- Presses on the back of a robot joint's belt, close to its small pulley, to tension it and add wrap.
- Heights in mm from the gearbox's outer face.
- The belt is 6 wide, at 11.5 to 17.5. Untensioned, its back lies 3.3 from the roller's axis; it should end about 5 away, at 67 N a run.
- The axis is fixed. Belts vary and settle, so the set-up must take up 0.6 of belt length.
- Bearing 2.5 x 7 x 3.5, at 13 to 16.5, held by an M2.5 screw from below into the cover, with a spacer 4 across and 1 thick on top of it. The cover's post, 6.4 across, ends at 17.5, and its ceiling is at 18.5. A collar 11 across turns 11.2 away, at 8.7 to 10.8. On the same axis a pulley 28.2 across turns under the roller's tip and reaches up to 8.7.
- The roller comes down with the cover, after the belt is in place.
- Radial load 21 N at rest, 55 N at peak.
- 240 a year.

With a fixed axis, the roller's own diameter has to set the tension. It is therefore printed in resin in graded sizes, 9 to 11 mm in half-millimetre steps, with 10 mm as the middle one. Only the 6.96 mm bearing seat is milled, and every size shares that cut.

The roller arrives when the belt already lies across its path. A conical nose starts 3.6 mm across, so its tip enters behind the belt's back, 3.3 mm from the axis. It widens to full diameter at the belt's edge and pushes the belt inward as the cover closes.

The screw's head sits captive in a chamber under the bearing, and a hex key reaches it through a 2.6 mm hole in the tip. A 12 mm flange at the top stops the belt from climbing toward the cover. Every size has the same one, and on the 11 mm size it stands out 0.5 mm. An 11.4 mm flange would stand out only 0.2 mm there, too little to rely on. The designer of the knee's cover is asked to widen the recess round the flange from 12.4 to 13 mm, so that 0.5 mm stays free all round; the cover's wall is then still 0.9 mm thick there.

CAD program (OpenSCAD, mm):

```openscad
// Tension roller.

$fn = 96;

SECOND_W = 6;
SECOND_Z = 11.5;
ROLLER_D = 10;
ROLLER_FLANGE_D = 12;  // the same for every size; stands out 0.5 on the largest, 11
ROLLER_TOP = 18.1;
ROLLER_NOSE = [[3.6, 9.1], [6.6, 9.7]];  // diameter and height of the tip, and where the cone steepens; the straight belt lies 3.3 from the axis
ROLLER_BEARING = [2.5, 7, 3.5];
ROLLER_BEARING_Z = 13;
SEAT_TIGHT = 0.04;  // interference of the bearing's outer ring in its seat
LEAD_IN = 0.3;

// The solid of revolution of [diameter, z] points.
module turned(profile) {
    rotate_extrude()
        polygon([for (p = profile) [p[0] / 2, p[1]]]);
}

EDGE = 0.2;  // the bore above the bearing seat is wider by this all round
d = ROLLER_D;

seat = ROLLER_BEARING[1] - SEAT_TIGHT;
lip = ROLLER_BEARING_Z + ROLLER_BEARING[2];
top = SECOND_Z + SECOND_W;

// the screw's head is captive inside, and the key reaches it through the tip
key = 2.6;
head = 5.2;
floor_z = ROLLER_BEARING_Z - 2.7;
tip = ROLLER_NOSE[0][1];

turned([
    [key, tip],
    ROLLER_NOSE[0],
    ROLLER_NOSE[1],
    [d, SECOND_Z],
    [d, top],
    [ROLLER_FLANGE_D, top],
    [ROLLER_FLANGE_D, ROLLER_TOP - 0.4],
    [ROLLER_FLANGE_D - 0.8, ROLLER_TOP],
    [seat + 2 * EDGE, ROLLER_TOP],
    [seat + 2 * EDGE, lip + LEAD_IN],
    [seat, lip],
    [seat, ROLLER_BEARING_Z],
    [head, ROLLER_BEARING_Z],
    [head, floor_z],
    [key, floor_z]
]);
```
